- Hides the place where a screen's post enters the top of a console, and leaves its clamping screws within reach.
- Datum: the post's vertical axis, z = 0 where it meets the console's top. The top falls by 3.3° toward +x.
- A steel socket, 38 mm across, stands up to z = 18 in a 39 mm hole.
- The post is 25.4 mm across. From z = 20.5 it bends away at a 45 mm radius, toward a point between +x and -y.
- Screws, reached radially: M6 at z = 10, at 40° and 140° from +x; M8 at z = 8, at 90°.
- A cable bush 15 mm across stands at x = -31, y = -50.
- It is put over the socket before the post goes in.
- No load but a cleaning cloth. Needed: 60 a year.

This is a trim piece with a sloping foot, a tapering body and three radial openings. Printing in nylon powder makes all of that without tools, and 60 a year don't pay for a mould. PA12 is then smoothed and painted like the console.

The foot is a rounded slot of 108 x 68 mm, cut to the 3.3° slope so that it lies flat and covers the 39 mm hole. At y = -34 it stays clear of the cable bush. The body narrows to 62 x 46 mm at z = 32, with a 4 mm rounding.

Inside, a 38.6 mm bore slips over the socket and centres the boot. Above the socket the hole narrows to 30.6 mm. That looks wide for a 25.4 mm post, but the bend has begun by there, and on its inner side only about 0.6 mm is left.

The screw holes are 6.4 and 8.6 mm, so the screws themselves pass through and the boot can stay in place.

The part in CadQuery (millimetres):

```python
"""Support boot, drawn in the console's coordinates: the post's axis stands at x = 385, y = 0, and the datum's z = 0 lies at z = 966.2."""

import math
import cadquery as cq

NECK_APEX = (336, 969)
TOP_SLOPE = 3.3
SUPPORT_D = 25.4
SOCKET_D = 38
SOCKET_Z = (920, 984)
SUPPORT_X = 385
CROSS_SCREW = (8, 35)


def spokes(r, z, angles):
    """Places on a cylinder, each with its +z pointing outward."""
    return [
        cq.Location((SUPPORT_X, 0, 0), (0, 0, 1), angle) * cq.Location((r, 0, z), (0, 1, 0), 90)
        for angle in angles
    ]


def drill(part, places, d, depth):
    """Cuts a set of through holes out of the part."""
    for place in places:
        part = part.cut(
            cq.Workplane(cq.Plane(place)).workplane(offset=0.5).circle(d / 2).extrude(-depth - 1)
        )
    return part


def top_place(x):
    """On the console's top, with z pointing up out of it."""
    z = NECK_APEX[1] - (x - NECK_APEX[0]) * math.tan(math.radians(TOP_SLOPE))
    return cq.Location((x, 0, z), (0, 1, 0), TOP_SLOPE)


def socket_screw_places(r):
    return spokes(r, SOCKET_Z[1] - 8, (40, 140))


def cross_screw_places(r):
    """The M8 screw's thread is at +y, and its tip at -y."""
    return spokes(r, SOCKET_Z[1] - 10, (90, 270))


boot = (
    cq.Workplane(cq.Plane(top_place(SUPPORT_X + 25)))
    .slot2D(108, 68)
    .copyWorkplane(cq.Workplane("XY", origin=(SUPPORT_X + 8, 0, 998)))
    .slot2D(62, 46)
    .loft()
)
boot = boot.faces(">Z").edges().fillet(4)

socket = cq.Workplane("XY", origin=(SUPPORT_X, 0, SOCKET_Z[1] + 0.3))
boot = boot.cut(socket.circle(SOCKET_D / 2 + 0.3).extrude(-40))
boot = boot.cut(socket.circle(SUPPORT_D / 2 + 2.6).extrude(20, both=True))

boot = drill(boot, socket_screw_places(50), 6.4, 36)
boot = drill(boot, cross_screw_places(50)[:1], CROSS_SCREW[0] + 0.6, 36)

result = boot
```
